This pin carries a small steering wheel under a toy car's nose and turns with it. It also has to move the wheel: by rolling under a curved track it swings through 30 degrees whenever the car changes direction, within 80 mm of travel.

- Distances run along the pin from the swivel's axis.
- Swivel: blind running bore of 2.15 mm, from -1.4 to +4.2.
- Wheel: 21.6 mm across, middle at 14.3; its hub has a 1.94 mm bore from 11.25 to 20.7 and must not turn on the pin.
- Track: 3 mm wide, from 20.8 to 23.8, its face 2.25 mm above the pin's axis.
- Fence: at 24.2, across the pin's end.
- Loads at the tread: 110 N upward, or 88 N along the pin toward the fence.
- Runs dry. 100,000 a year.

The track's face sets the rolling radius, so the pin gets a head 4.4 mm across. The 30 degree path is about 11.7 mm long, which is 0.84 of a turn of the head, or some 65 mm of travel with the wheel's own shift. A bare 2 mm end would need about twice that.

The shank is 2 mm. Under 110 N the swivel takes about 42 N, 12.9 mm from the wheel's middle: 541 N mm over 0.785 mm³ gives 690 MPa. The 88 N, 10.8 mm off the axis, comes to about 750. That calls for hardened steel.

It is cold-headed: the shank is extruded in a closed die, then a blow upsets the roller. The head starts at 20.7, so the hub's end pushes on it directly and side load doesn't drag on the press fit. Its face is bevelled, so it meets the fence near the middle. A straight knurl under the hub carries the turning.

The part in FreeCAD (millimetres):

```python
"""Fifth-wheel pin. Hardened; its head is the roller that swings the wheel. The straight knurl under the hub is drawn plain"""

import FreeCAD as App
import Part
from FreeCAD import Vector

PIN_D = 2
PIN_POINT = 0.2
FIFTH_PIN_BACK, ROLLER_R, ROLLER = 1.3, 2.2, (20.7, 23.9)  # from the pivot: the pin's near end, and its head, which is a roller


def fifth_pin_profile():
    """From the near end; the head's face is a flat cone, so that it meets the fence at its middle."""
    radius, (under, end) = PIN_D / 2, [FIFTH_PIN_BACK + at for at in ROLLER]
    return [(0, 0), (radius - PIN_POINT, 0), (radius, PIN_POINT), (radius, under - 0.2), (radius + 0.2, under), (ROLLER_R, under),
            (ROLLER_R, end - 0.2), (ROLLER_R / 2, end), (0, end)]


profile = fifth_pin_profile()

points = [Vector(x, 0, z) for x, z in profile]
face = Part.Face(Part.makePolygon(points + points[:1]))
body = face.revolve(Vector(0, 0, 0), Vector(0, 0, 1), 360)

result = body
Part.show(result)
```
